Eight magnets are bonded to a motor's rotor. If a bond fails or a magnet chips, nothing may reach the stator; this piece sees to that.
- The magnets are 39.5 mm long and weigh 13 g each, centred about a radius of 22.5 mm. Outside they measure 47.94 mm in diameter.
- At each end of the 40 mm core follows a brass ring of the same diameter, 4 mm wide, to which the piece is bonded.
- The stator's bore is 50 mm, and at least 0.4 mm of air must remain all round.
- It turns at 3,800 rpm in the magnets' field, at up to about 120 C, and must not short that field.
- 1,000 a year.

There is barely a millimetre between magnets and stator, and epoxy, wall and air must share it. I take a tube of 49 mm with a 0.4 mm wall. That leaves 0.13 mm for the epoxy inside and 0.5 mm of air outside, if the tube sits centrally. Left to itself it can lie against the magnets on one side, and then only 0.5 - 0.13 = 0.37 mm of air remains on the other, which is too little. So a jig must hold it central to the shaft within 0.05 mm while the epoxy sets; that keeps 0.45 mm all round.

Is 0.4 mm strong enough? At 3,800 rpm each magnet pulls outward with 0.013 x 0.0225 x 398² = 46 N. All eight together put about 4 MPa into the wall, so strength is no concern, and a thicker wall would only cost air gap.

Stainless 304 is practically non-magnetic, so the field passes through it. At 44 mm long the sleeve reaches 2 mm over each brass ring, enough to bond and to shut the ends. It is simply cut from thin-walled precision tube and deburred.

CAD program (CadQuery, mm):

```python
"""Magnet sleeve."""

import cadquery as cq

STACK_L = 40
SLEEVE_D = 49
SLEEVE_T = 0.4
SLEEVE_LAP = 2

SLEEVE_L = STACK_L + 2 * SLEEVE_LAP

result = (
    cq.Workplane("XY")
    .circle(SLEEVE_D / 2)
    .circle(SLEEVE_D / 2 - SLEEVE_T)
    .extrude(SLEEVE_L)
)
```
